- The toothed spring member of a 75:1 strain wave gear; it stands still while a wave runs round it, two bends per input turn, 2,000 rpm, 10,000 hours.
- Datum: the fixed ring's rear face; forward is plus.
- Fixed ring: 62 H7 pilot, 2 deep; eight M4 screws on a 73 circle from −11.25°, four M3 on it from 56.25°; a 3 mm dowel at 0° and radius 36, 1.5 proud; O-ring 64 × 1 in its face. The housing bore is 80.
- A turning ring, 45 bore, starts at +2.5.
- Mating internal gear, +11.7 to +17.5: 150 teeth, module 0.3, tips at radius 22.22, roots at 22.62, 23° flanks. It slides on from the front.
- Wave bearing: 42.495 outside, 5 wide, centred at +15.3; it enters from the front and lifts two opposite sides by 0.26.
- Torque: 15.7 N m rated, 36 repeated, 69.5 in a crash.
- 3,000 a year.

A wall that bends at every turn must be thin, even and tough. I turn it from 42CrMo4 hollow bar bought at 38 HRC, so it is never quenched thin, then hob it round and tumble it.

The turning ring surrounds the tube, so the diaphragm goes outward to a 2.2 mm brim: a hat, 20 mm long. Tube and diaphragm are 0.15 mm. A crash shears the tube at 69,500 / (2π × 21.3² × 0.15) = 162 MPa. Radii of 1 and 0.5 mm ease the diaphragm into tube and brim.

A ratio of 75 against 150 teeth needs 148 here. Tips at radius 22.19 slide through the mating gear with 0.03 to spare. Shallow gaps leave a 0.56 mm rim over the balls. The tube cones under the wave, so the gaps sink 0.01 toward the rear and 0.03 toward the front.

The spigot centres the hat in its pilot, and a blind hole in the brim takes the dowel. The brim is 79.8 across, 0.1 clear of the housing bore all round: at 80 it would have no play there, and would bind when the spigot sits a little off centre.

The part in build123d (millimetres):

```python
"""Flexspline, about Z. z = 0 is the brim's rear face, 2.2 behind the fixed ring's rear face; +Z is forward."""

import math
from build123d import *

BREAK, FINE_BREAK = 0.3, 0.1  # lead-ins and edge breaks
SLIP = 0.01  # clearance on the diameter of each pilot
PIN_PLAY = 0.1
MODULE = 0.3
FLEX_TEETH = 148
PRESSURE_ANGLE, SHIFT = 25, -0.6  # the flexspline's involute leans 24 degrees over its working height
ADDENDUM = 0.17  # stub teeth
FLEX_DEDENDUM = 0.7 * MODULE
FLEX_ROOT_ROUND = 0.08  # as the hob leaves it on each side of the root
REAR_RELIEF, FRONT_RELIEF, CROWN_FROM_END = 0.01, 0.03, 2.5  # from over the balls the gaps sink toward both ends, so that the coned teeth bear along their width
FLEX_PITCH_R = MODULE * (FLEX_TEETH / 2 + SHIFT)
FLEX_TIP_R, FLEX_ROOT_R = FLEX_PITCH_R + ADDENDUM, FLEX_PITCH_R - FLEX_DEDENDUM
BRIM_D = 79.8  # 0.1 clear of the 80 housing bore all round; the spigot alone centres the part
MOUNT_PCD = 73
MOUNT_COUNT = 8
MOUNT_HOLE, MOUNT_MOUTH = 4.5, 0.2  # ISO 273 medium, for M4
MOUNT_ANGLE = 180 / MOUNT_COUNT / 2  # the dowel lies on +X, 11.25 degrees past an M4 hole
BRIM_PILOT_D = 62  # H7
PLUG_PIN_D = 3
PLUG_PIN_PCD = 72
BRIM_PIN_DEPTH = 1.7
FLEX_L = 20
FLEX_BORE = 42.5
FLEX_WALL = 0.15  # tube and diaphragm; the wave bends them to 230 MPa, of 330 that the steel endures as turned; the momentary torque shears them to 160
FLEX_BEND_R, FLEX_RIM_R = 1, 0.5  # from the diaphragm to the tube, and to the brim
TOOTH_W, TOOTH_RAMP = 4.5, 1
BRIM_T = 2.2
BRIM_SPIGOT = 1.8  # 1.2 of land in its pilot, of which 1 is in before the O-ring is touched
BRIM_RECESS_D = 61
BRIM_SCREW_HOLE = 3.4
BRIM_SCREW_COUNT = 4
DIAPHRAGM_Z = BRIM_T + BRIM_SPIGOT
BAND_Z, CROWN_Z = FLEX_L - TOOTH_W, FLEX_L - CROWN_FROM_END


def polar(radius, angle):
    return radius * math.cos(math.radians(angle)), radius * math.sin(math.radians(angle))


def circle_of(pcd, count, start=0):
    return [polar(pcd / 2, start + 360 * k / count) for k in range(count)]


MOUNT_HOLES = circle_of(MOUNT_PCD, MOUNT_COUNT, -MOUNT_ANGLE)
MOUNT_THREADS = circle_of(MOUNT_PCD, MOUNT_COUNT, MOUNT_ANGLE)
BRIM_SCREWS = MOUNT_THREADS[1::MOUNT_COUNT // BRIM_SCREW_COUNT]
PLUG_PIN_AT = (PLUG_PIN_PCD / 2, 0)


def flex_tooth(r):
    """Half the width of the flexspline's involute tooth at r, at its crown."""
    pressure = math.radians(PRESSURE_ANGLE)
    roll = math.acos(MODULE * FLEX_TEETH / 2 * math.cos(pressure) / r)
    return r * ((math.pi / 2 + 2 * SHIFT * math.tan(pressure)) / FLEX_TEETH + math.tan(pressure) - pressure - math.tan(roll) + roll)


def tooth_relief(z):
    """How much deeper than at the crown the flexspline's gaps are cut at z."""
    return max(FRONT_RELIEF * (z - CROWN_Z) / (FLEX_L - CROWN_Z), REAR_RELIEF * (CROWN_Z - z) / (CROWN_Z - BAND_Z))


def flank(radii, half_width, side):
    """Points on one side of a gap that lies on +X."""
    return [polar(r, side * math.degrees(half_width(r) / r)) for r in radii]


def flex_gap_cutter():
    """One gap of the flexspline, on +X: involute flanks and a rounded root, sunk toward both ends."""
    radii = (FLEX_ROOT_R, FLEX_PITCH_R, FLEX_PITCH_R + MODULE)
    left, right = (flank(radii, lambda r: math.pi * r / FLEX_TEETH - flex_tooth(r), side) for side in (1, -1))
    with BuildPart() as cutter:
        for z in (BAND_Z - TOOTH_RAMP, CROWN_Z, FLEX_L):
            with BuildSketch(Plane(origin=(-tooth_relief(z), 0, z))) as gap:
                with BuildLine():
                    ThreePointArc(*left)
                    ThreePointArc(*right)
                    Line(left[0], right[0])
                    Line(left[-1], right[-1])
                make_face()
                fillet(gap.vertices().sort_by(Axis.X)[:2], FLEX_ROOT_ROUND)
        loft(ruled=True)
    return cutter.part


def flexspline_section():
    r, spigot, recess, bore, tip = BRIM_D / 2, (BRIM_PILOT_D - SLIP) / 2, BRIM_RECESS_D / 2, FLEX_BORE / 2, FLEX_TIP_R
    tube, back_z = bore + FLEX_WALL, DIAPHRAGM_Z - FLEX_WALL
    return [(recess + BREAK, 0), (r - BREAK, 0), (r, BREAK), (r, BRIM_T - FINE_BREAK), (r - FINE_BREAK, BRIM_T),  # brim
            (spigot, BRIM_T), (spigot, DIAPHRAGM_Z - BREAK), (spigot - BREAK, DIAPHRAGM_Z), (tube, DIAPHRAGM_Z),  # spigot and diaphragm
            (tube, BAND_Z - TOOTH_RAMP), (tip, BAND_Z), (tip, FLEX_L - FINE_BREAK), (tip - FINE_BREAK, FLEX_L),  # tube and toothed band
            (bore + FINE_BREAK, FLEX_L), (bore, FLEX_L - BREAK), (bore, back_z), (recess, back_z), (recess, BREAK)]  # bore and recess


bore, back_z = FLEX_BORE / 2, DIAPHRAGM_Z - FLEX_WALL
with BuildPart() as flex:
    with BuildSketch(Plane.XZ) as wall:
        Polygon(*flexspline_section(), align=None)
        for corner, radius in (((bore + FLEX_WALL, DIAPHRAGM_Z), FLEX_BEND_R), ((bore, back_z), FLEX_BEND_R + FLEX_WALL), ((BRIM_RECESS_D / 2, back_z), FLEX_RIM_R)):
            fillet(wall.vertices().sort_by_distance(corner)[0], radius)
    revolve(axis=Axis.Z)
    for d, places in ((MOUNT_HOLE, MOUNT_HOLES), (BRIM_SCREW_HOLE, BRIM_SCREWS)):
        with Locations(*[Plane((x, y, 0), z_dir=(0, 0, -1)) for x, y in places]):
            CounterSinkHole(d / 2, d / 2 + MOUNT_MOUTH, counter_sink_angle=90)
    with Locations((*PLUG_PIN_AT, BRIM_T)):
        Hole((PLUG_PIN_D + PIN_PLAY) / 2, BRIM_PIN_DEPTH)
    with PolarLocations(0, FLEX_TEETH, 180 / FLEX_TEETH):  # external teeth, one of them on +X
        add(flex_gap_cutter(), mode=Mode.SUBTRACT)

result = flex.part
```
